- Houses the drive electronics on the rear of a 75 mm square motor, outdoors.
- Frame: motor axis; x sideways, y up, z rearward from the connector face; mm.
- Motor's rear face at z 6.5: 20 mm pilot boss, M5 screws at ±30 from the front, 11 mm lead bush at (20.5, 11).
- Connectors at z 0: power (97, 8), 22 mm tail; signals (57, 22.5) and (57, −2), 12 mm tails; four M3 screws each, on a 24.6 mm square for power and 18.3 mm for signals. M12 cable gland (57, −25); M4 earth screw (117, 24).
- Control board: 64 × 64, from x −26 to 38, underside at z 20, M3 at (±18, ±28); it reads a magnet that ends at z 17.5.
- Lid with gasket: six M3 at x −33, 44 and 122.5, y ±33. It carries a 140 × 52 board, which hangs inside.
- Must keep out hosed water. 300 a year.

The box has a step, three floor levels and sealed faces on two sides, which suits milling from 6061-T6 at this volume. Anodised, it measures 164.5 × 75 × 44.2 mm with 3 mm side walls. The coating insulates, so the earth screw's seat is masked and stays bare.

The floors follow what stands on them:
- z 20: a ledge for the control board. It also gives the motor's M5 screws 13.5 mm of metal, so their holes end blind and let no water in.
- z 10: a well under the board for leads and magnet, with 3.5 mm left against the motor.
- z 4: a deep well behind the connectors, for their tails and wiring.

A 6.5 mm step lets the motor's rear plate sink in, and a 20 mm bore centres it. Lobes in the wall carry the lid screws outside the room that the gasket seals. The connectors' twelve M3 screws, the earth screw and the cable gland are tapped right through the 4 mm floor, so they go in with sealing thread locker. The face against the motor has no groove for a ring, and the 20 mm bore and the lead hole open through it into the room, so it is wetted with flange sealant. All pockets are cut from the lid's side; the step and nearly all wall holes from the front.

The part in build123d (millimetres):

```python
"""Box."""

import math
from collections import namedtuple
from build123d import *

Cut = namedtuple("Cut", "tool d depth pitch length", defaults=[0, 0])
Holes = namedtuple("Holes", "spots way cuts")  # mouths, the way into the metal, and the cuts from the mouth
PZ = (0, 0, 1)
NZ = (0, 0, -1)
DRILL_POINT, LEAD_ANGLE, SEAT_ANGLE = 118, 30, 12
COARSE = {3: 0.5, 4: 0.7, 5: 0.8, 6: 1, 8: 1.25, 12: 1.75, 14: 2}


def tapped(d, depth, pitch=None, drilled=None):
    pitch = pitch or COARSE[d]
    return [Cut("drill", round(d - pitch + 0.001, 1), drilled or depth + 2 * pitch), Cut("tap", d, depth, pitch)]


def bored(d, depth, lead=0.5):
    return [Cut("bore", d, depth), Cut("sink", round(d) + 2 * lead, 0)]


def drilled(d, depth):
    return [Cut("drill", d, depth)]


def square(half_x, half_y, z, centre=0):
    return [(centre + i * half_x, j * half_y, z) for i in (-1, 1) for j in (-1, 1)]


RING_DEPTH = 1.15
BLOCK_X1 = 217
POCKET_R = 6.5
MOTOR_SQ, MOTOR_SCREW = 75, 30
POINT = math.tan(math.radians(90 - DRILL_POINT / 2))  # height of a drill's point for each mm of radius
ADAPTER_T = 12
MOTOR_X = BLOCK_X1 + ADAPTER_T


def corner_holes(z, way, cuts):
    return Holes(square(MOTOR_SCREW, MOTOR_SCREW, z), way, cuts)


FRONT_T, HOUSING_L, REAR_T = 8, 74, 5.5
HOUSING_X = MOTOR_X + FRONT_T
REAR_X = HOUSING_X + HOUSING_L
BOX_PILOT = 20
LEAD_HOLE = (20.5, 11)
LEAD_BUSH = (11, 8.6, 11.5)  # lines the phase leads' way
BOX_X, BOX_L, BOX_END, BOX_R, BOX_NOTCH = 310, 44.2, 127, 2, 40
BOX_START, BOX_SEAT = -MOTOR_SQ / 2, REAR_X + REAR_T - BOX_X
WALL, BOX_FLOOR, MOTOR_FLOOR, LEDGE, LEDGE_GAP = 3, 4, 10, 20, 22
LID_SCREWS = [(x, s * 33) for x in (-33, 44, 122.5) for s in (1, -1)]
LOBE_R = 4.5
Receptacle = namedtuple("Receptacle", "shell flange pitch tail pins pin_d")
LARGE = Receptacle(25.4, 31, 24.6, 22, 4, 2.4)  # MIL-DTL-38999 series III, shell 15
SMALL = Receptacle(15.9, 23.8, 18.3, 12, 6, 0.8)  # MIL-DTL-38999 series III, shell 9
POWER_AT, SIGNAL_AT, EARTH_AT = (97, 8), [(57, 22.5), (57, -2)], (117, 24)
GLAND_AT = (57, -25)
CONTROL_SCREWS = [(x, s * 28) for x in (-18, 18) for s in (1, -1)]


def flange_spots(kind, centre):
    return [(centre[0] + x, centre[1] + y, 0) for x, y, _ in square(kind.pitch / 2, kind.pitch / 2, 0)]


FLANGE_SCREWS = flange_spots(LARGE, POWER_AT) + [p for c in SIGNAL_AT for p in flange_spots(SMALL, c)]
BOX_HOLES = {
    "motor pilot": Holes([(0, 0, BOX_SEAT)], PZ, bored(BOX_PILOT, MOTOR_FLOOR - BOX_SEAT + 0.5)),
    "phase leads": Holes([(*LEAD_HOLE, BOX_SEAT)], PZ, drilled(LEAD_BUSH[0], MOTOR_FLOOR - BOX_SEAT + 0.5)),
    "motor screws": corner_holes(BOX_SEAT, PZ, tapped(5, 9.8, drilled=11.1)),
    "power receptacle": Holes([(*POWER_AT, 0)], PZ, [Cut("flat", LARGE.tail + 4, RING_DEPTH), Cut("flat", LARGE.tail + 0.5, BOX_FLOOR + 0.5)]),
    "signal receptacles": Holes([(*c, 0) for c in SIGNAL_AT], PZ, [Cut("flat", SMALL.tail + 4, RING_DEPTH), Cut("drill", SMALL.tail + 0.5, BOX_FLOOR + 0.5)]),
    "flange screws": Holes(FLANGE_SCREWS, PZ, tapped(3, BOX_FLOOR + 2.5)),
    "earth screw": Holes([(*EARTH_AT, 0)], PZ, tapped(4, BOX_FLOOR + 3)),
    "cable gland": Holes([(*GLAND_AT, 0)], PZ, tapped(12, BOX_FLOOR + 3, 1.5)),
    "board screws": Holes([(*p, LEDGE) for p in CONTROL_SCREWS], NZ, tapped(3, 7.5)),
    "lid screws": Holes([(*p, BOX_L) for p in LID_SCREWS], NZ, tapped(3, 7)),
}


def spun(points):
    """A solid of revolution about z from (diameter, z) points."""
    return Solid.revolve(Face(Wire.make_polygon([(d / 2, 0, z) for d, z in points])), 360, Axis.Z)


def cutter(cut):
    if cut.tool == "sink":
        return spun([(0, cut.depth), (cut.d, cut.depth), (0, cut.depth + cut.d / 2)] if cut.d < 10 else
                    [(0, cut.depth), (cut.d, cut.depth), (cut.d - 4, cut.depth + 2), (0, cut.depth + 2)])
    if cut.tool == "lead":
        end = cut.depth + 1.5 / math.tan(math.radians(LEAD_ANGLE))
        return spun([(0, cut.depth), (cut.d, cut.depth), (cut.d - 3, end), (0, end)])
    if cut.tool == "seat":
        knee, end = cut.d - 2 * cut.length * math.tan(math.radians(SEAT_ANGLE)), cut.depth + cut.length
        return spun([(0, cut.depth), (cut.d, cut.depth), (knee, end), (knee - 3, end + 1.5), (0, end + 1.5)])
    tip = POINT * cut.d / 2 if cut.tool == "drill" else 0
    return spun([(0, 0), (cut.d, 0), (cut.d, cut.depth), (0, cut.depth + tip)])


def sink_holes(table):
    """Cuts every hole of a table out of the part that is being built."""
    for holes in table.values():
        first, *more = [cutter(cut) for cut in holes.cuts]
        tool = first.fuse(*more).clean() if more else first
        add([Plane(spot, z_dir=holes.way) * tool for spot in holes.spots], mode=Mode.SUBTRACT)


def slab(x0, x1, y0, y1, z0, z1, mode=Mode.ADD):
    with Locations(((x0 + x1) / 2, (y0 + y1) / 2, (z0 + z1) / 2)):
        Box(x1 - x0, y1 - y0, z1 - z0, mode=mode)


def rounded(x0, x1, half, r):
    with BuildSketch() as outline:
        with Locations(((x0 + x1) / 2, 0)):
            RectangleRounded(x1 - x0, 2 * half, r)
    return outline.sketch


def box_outline():
    return rounded(BOX_START, BOX_END, MOTOR_SQ / 2, BOX_R)


def box_room():
    """The inside of box and gasket, with a lobe at each lid screw."""
    half = MOTOR_SQ / 2 - WALL
    with BuildSketch() as room:
        add(rounded(BOX_START + WALL, BOX_END - WALL, half, 0.5))
        with Locations(LID_SCREWS):
            Circle(LOBE_R, mode=Mode.SUBTRACT)
    with BuildSketch() as eased:
        add(offset(offset(room.sketch, -POCKET_R, mode=Mode.PRIVATE), POCKET_R, mode=Mode.PRIVATE))
    return eased.sketch


def box_wells():
    """The two deeper levels: under the control board, and behind the connectors."""
    with BuildSketch() as behind:
        add(box_room())
        with Locations((BOX_NOTCH + WALL, 0)):
            Rectangle(200, 100, align=(Align.MAX, Align.CENTER), mode=Mode.SUBTRACT)
    deep = offset(offset(behind.sketch, 0.1 - POCKET_R, mode=Mode.PRIVATE), POCKET_R - 0.1, mode=Mode.PRIVATE)
    return rounded(BOX_START + WALL + 1, BOX_NOTCH + 20, LEDGE_GAP, POCKET_R), deep


under, behind = box_wells()
room = box_room()
with BuildPart() as box:
    extrude(box_outline(), amount=BOX_L)
    slab(BOX_START, BOX_NOTCH, -MOTOR_SQ / 2, MOTOR_SQ / 2, 0, BOX_SEAT, Mode.SUBTRACT)  # the motor's rear shield lies in this step
    for level, floor in ((room, LEDGE), (under, MOTOR_FLOOR), (behind, BOX_FLOOR)):
        extrude(Pos(0, 0, floor) * level, amount=BOX_L - floor, dir=PZ, mode=Mode.SUBTRACT)
    sink_holes(BOX_HOLES)

result = box.part
```
